- Carries three sample cassettes behind an analyser's sample lock. A gripper lifts them straight up.
- All positions from the middle cassette's axis, x right, y rearward.
- Cassettes at x = -67.5, 0 and 67.5, y = 0. Each has a foot 55.5 mm across and 5.5 deep under a 58 mm body, and weighs 0.16 to 0.66 kg.
- It rests on four fixed pins at (-33.75, -30), (-33.75, 55), (33.75, -30) and (67.5, 55): shoulders of 10 mm, spigots of 6.
- The shoulders stand 8 mm over a steel deck, which the cassettes must not touch.
- It comes out by hand for cleaning and must find its place again without tools.
- One per instrument, 150 a year.

The gripper needs three known positions, so location matters more here than strength. I cut a flat plate of stainless steel 304, 204 x 106 x 5 mm, by laser and leave it bare. I chose the steel for its weight.

The 56 mm openings leave 0.25 mm round each foot and carry the body on a 1 mm ledge. The feet hang 0.5 mm below the plate, 7.5 over the deck.

The front left pin gets a hole of 6.2 and fixes the position. The pin behind it gets a slot, 6.2 wide and 7.6 long, which fixes the direction but forgives the spacing. The other two pass through 7 mm holes. Since the fourth pin stands out of line, a tray put in the wrong way round does not drop on.

The left cassette hangs outside the pins, and it stands alone there whenever the right place is empty and the gripper has taken the middle one away. About the outer edges of the left shoulders the plate has a lever of 38.75 mm and the cassette one of 28.75. A plate of 6061 would weigh 0.19 kg and hold only 0.26 kg there, and the heaviest cassette weighs 0.66.

In stainless steel the plate weighs 0.56 kg and holds 0.56 x 38.75 / 28.75 = 0.75 kg on the left, so the places can be filled and emptied in any order.

CAD program (CadQuery, mm):

```python
"""Rear tray."""

import cadquery as cq

PITCH = 67.5
TRAY_T = 5  # of stainless steel 304, whose weight keeps the tray down under a left cassette that stands alone
TRAY_HOLE = 56
TRAY_PIN, TRAY_PIN_PLAY, TRAY_SLOT, TRAY_PIN_CLEAR = 6, 0.2, 7.6, 7  # one hole and one slot locate each tray; its other pins only carry it, in ISO 273 coarse holes
REAR_PLACES = [(k * PITCH, 0) for k in (-1, 0, 1)]
REAR_PINS = [(-PITCH / 2, -30), (-PITCH / 2, 55), (PITCH / 2, -30), (PITCH, 55)]  # the last stands aside, so the tray fits one way round only

x = (-102, 102)
y = (-40, 66)

plate = (
    cq.Workplane("XY")
    .moveTo(sum(x) / 2, sum(y) / 2)
    .rect(x[1] - x[0], y[1] - y[0])
    .extrude(TRAY_T)
    .edges("|Z")
    .fillet(4)
    .faces(">Z")
    .workplane(origin=(0, 0, TRAY_T))
    .pushPoints(REAR_PLACES)
    .hole(TRAY_HOLE)
    .pushPoints(REAR_PINS[:1])
    .hole(TRAY_PIN + TRAY_PIN_PLAY)
    .pushPoints(REAR_PINS[1:2])
    .slot2D(TRAY_SLOT, TRAY_PIN + TRAY_PIN_PLAY, 90)
    .cutThruAll()
    .pushPoints(REAR_PINS[2:])
    .hole(TRAY_PIN_CLEAR)
)

result = plate
```
